To set a robot axis to zero, a fitter pushes a spring plunger until its pin drops into a mark on the next link. On two of the axes the mark is 115 mm away from the nearest mounting pad. Bridge that distance.

Take the middle of the pad as datum. The pad is flat and has two M6 threads, 10 deep, 9 mm to either side of the datum, across the direction of reach. The plunger screws in at 115 mm, square to the pad's face. It has an M16 thread 12 mm long and a collar 22 mm across that needs a flat seat. A careless hand may press on the far end with 100 N. Dust and splashed coolant are normal. Two per robot, 2,000 a year.

A flat plate is enough, since pad and plunger seat are parallel. I cut it by laser from 8 mm mild steel, then drill, tap and zinc-plate it; no bend means no angle to check.

- Thickness follows from the plunger: 8 mm gives four turns of M16 × 2.
- The far end is rounded at 17 mm radius. That leaves 9 mm of metal round the thread and carries the whole 22 mm collar.
- The foot is 38 mm wide, with 6.6 mm holes for the two M6 screws, and the sides run straight from foot to tip.
- Those holes leave 0.3 mm of play round each screw, so with screws alone the plunger could swing 0.3 × 115 / 9 = 3.8 mm to either side and shift the zero. Two 4 mm dowels therefore hold the foot. The plate has 3.8 mm pilot holes for them, 8 mm from the datum toward the tip and 10 mm to either side.
- The fitter first brings the axis to a measured zero, lets the plunger's pin drop into its mark with the M6 screws loose, and then tightens them. Through the pilot holes he drills 11 mm into the pad, reams plate and pad together to 4 H7, 8 mm deep in the pad, and drives in two greased dowels, ISO 2338 4 m6 × 16.
- After that the bracket can come off and go back without a new measurement. Each dowel has at most 0.004 mm of play to a side in the plate and as much in the pad, so the plunger swings no more than 0.008 × 107 / 10 = 0.09 mm to either side. A new plate needs a new measured zero, and 5 mm dowels.
- I ask the designers of both pads to keep solid metal 13 mm deep at the two dowels.
- A hand's 100 N at 115 mm bends the foot with 11.5 N m. Across the two screw holes, 24.8 × 8 mm remains, so the stress is 11,500 / 265 = 43 MPa, well below S235's yield.

CAD program (CadQuery, mm):

```python
"""Long zeroing bracket."""

import math
import cadquery as cq

CLEAR = {3: 3.4, 5: 5.5, 6: 6.6, 8: 9, 10: 11, 12: 13.5, 16: 17.5, 20: 22, 24: 26}
GAUGE_LONG = 115
GAUGE_T = 8

GAUGE_SCREWS = [(0, -9), (0, 9)]
GAUGE_DOWELS, DOWEL_PILOT = [(8, -10), (8, 10)], 3.8  # reamed to 4 H7 together with the pad, once the axis stands at its measured zero

reach = GAUGE_LONG
nose_r, corner_r, corner_y = 17, 10, 9

# Direction from the arc centres to the ends of the upper flank
flank = math.atan2(corner_y, -reach) - math.acos((nose_r - corner_r) / math.hypot(reach, corner_y))
nx, ny = math.cos(flank), math.sin(flank)
middle = (flank + math.pi) / 2
mx, my = corner_r * math.cos(middle), corner_y + corner_r * math.sin(middle)

bracket = (
    cq.Workplane("XY")
    .moveTo(reach + nose_r * nx, nose_r * ny)
    .lineTo(corner_r * nx, corner_y + corner_r * ny)
    .threePointArc((mx, my), (-corner_r, corner_y))
    .lineTo(-corner_r, -corner_y)
    .threePointArc((mx, -my), (corner_r * nx, -corner_y - corner_r * ny))
    .lineTo(reach + nose_r * nx, -nose_r * ny)
    .threePointArc((reach + nose_r, 0), (reach + nose_r * nx, nose_r * ny))
    .close()
    .extrude(GAUGE_T)
)

bracket = (
    bracket
    .faces(">Z").workplane(origin=(0, 0, GAUGE_T)).pushPoints(GAUGE_SCREWS).hole(CLEAR[6])
    .faces(">Z").workplane(origin=(0, 0, GAUGE_T)).pushPoints([(reach, 0)]).hole(16)  # M16 thread
    .faces(">Z").workplane(origin=(0, 0, GAUGE_T)).pushPoints(GAUGE_DOWELS).hole(DOWEL_PILOT)
)

result = bracket
```
